The radio on our robot's turret needs a weatherproof housing that also carries its loudspeaker and aerial. The datum is the radio's centre on a flat vertical cover, x ahead and y up.

- The radio with its feet is 122 × 150 mm and 30 mm high. Leads need another 8 mm above it.
- The cover is 4.76 mm thick, with M4 threads at x = ±78 and y = −96, 14 and 124. A gasket, 0.8 mm when squeezed, lies between.
- On the rear side come a loudspeaker with an M10 stud, 10 mm long, at y = 98, and an M12 cable gland at y = −60.
- On top comes an aerial with an M6 stud, 6 mm long, at x = −45.
- The outer face needs four M4 accessory threads, at x = −67 and −5, y = 58 and 120. M4 × 6 button screws with thread locker close them while they are not in use.

Keep within x = −130 to 95 and 60 mm from the cover. Rain and knocks are normal. 40 a year.

Threads on three sides and a flat sealing edge point to one milled block of 6061-T6. A folded sheet box would need welded corners and added bosses.

The box is 166 × 244 × 45 mm. Its pocket is 42 mm deep under a 3 mm face, which with the gasket leaves 12.8 mm above the radio. The accessory threads run right through this face, so each must hold a screw with thread locker to keep the rain out. The M4 × 6 screws stand 3 mm inside and still leave 9.8 mm for the leads. The upright walls are 10 mm thick, for the loudspeaker's M10 thread and the gland's M12. Top and bottom are 6 mm, which is the length of the aerial's stud.

The six screws run down inside the upright walls. Their heads sit 20.5 mm deep, so a stock M4 × 30 screw passes 24.5 mm of box and the gasket, and fills the cover's thread without standing out behind. The 8 mm head bores leave only 1 mm of wall on each side. I accept that, because the clamping force is carried below them, where the hole is 4.5 mm.

The part in CadQuery (millimetres):

```python
"""Side box. The radio's centre lies at x = -35, y = 540; z = 0 is the sealing edge, and z points away from the cover."""

import cadquery as cq


def grid(xs, ys):
    return [(x, y) for x in xs for y in ys]


CLEAR = {3: 3.4, 4: 4.5, 5: 5.5, 6: 6.6, 8: 9, 10: 11}
CAP_HEAD = {3: 5.5, 4: 7, 5: 8.5, 6: 10, 8: 13, 10: 16}
LAMP_THREAD = 12
SIDE_BOX, SIDE_BOX_T, SIDE_BOX_WALL, SIDE_BOX_SINK = (-118, 48, 432, 676), 45, 10, 20.5
SIDE_BOX_SCREWS = grid((SIDE_BOX[0] + 5, SIDE_BOX[1] - 5), (SIDE_BOX[2] + 12, 554, SIDE_BOX[3] - 12))
SIDE_BOX_PLUGS = grid((-102, -40), (598, 660))  # accessory threads in its face
SPEAKER_Y = 638
AERIAL_X = -80
LEAD_Y = 480


def oblong(x0, x1, y0, y1, radius, height):
    """A block with rounded upright edges, standing on z = 0."""
    return (
        cq.Workplane("XY", origin=(x0, y0, 0))
        .box(x1 - x0, y1 - y0, height, centered=False)
        .edges("|Z")
        .fillet(radius)
    )


def side_box_room():
    x0, x1, y0, y1 = SIDE_BOX
    return oblong(x0 + SIDE_BOX_WALL, x1 - SIDE_BOX_WALL, y0 + 6, y1 - 6, 10, SIDE_BOX_T - 3)


box = oblong(*SIDE_BOX, 4, SIDE_BOX_T).cut(side_box_room())

box = (
    box.faces(">Z")
    .workplane(origin=(0, 0, SIDE_BOX_T))
    .pushPoints(SIDE_BOX_SCREWS)
    .cboreHole(CLEAR[4], CAP_HEAD[4] + 1, SIDE_BOX_SINK, SIDE_BOX_T)
)
box = (
    box.faces(">Z")
    .workplane(origin=(0, 0, SIDE_BOX_T))
    .pushPoints(SIDE_BOX_PLUGS)
    .hole(4, 3)
)

# speaker, lead and aerial
box = (
    box.faces("<X")
    .workplane(origin=(SIDE_BOX[0], SPEAKER_Y, SIDE_BOX_T / 2))
    .hole(10, SIDE_BOX_WALL)
)
box = (
    box.faces("<X")
    .workplane(origin=(SIDE_BOX[0], LEAD_Y, SIDE_BOX_T / 2))
    .hole(LAMP_THREAD, SIDE_BOX_WALL)
)
box = (
    box.faces(">Y")
    .workplane(origin=(AERIAL_X, SIDE_BOX[3], 16))
    .hole(6, 6)
)

result = box
```
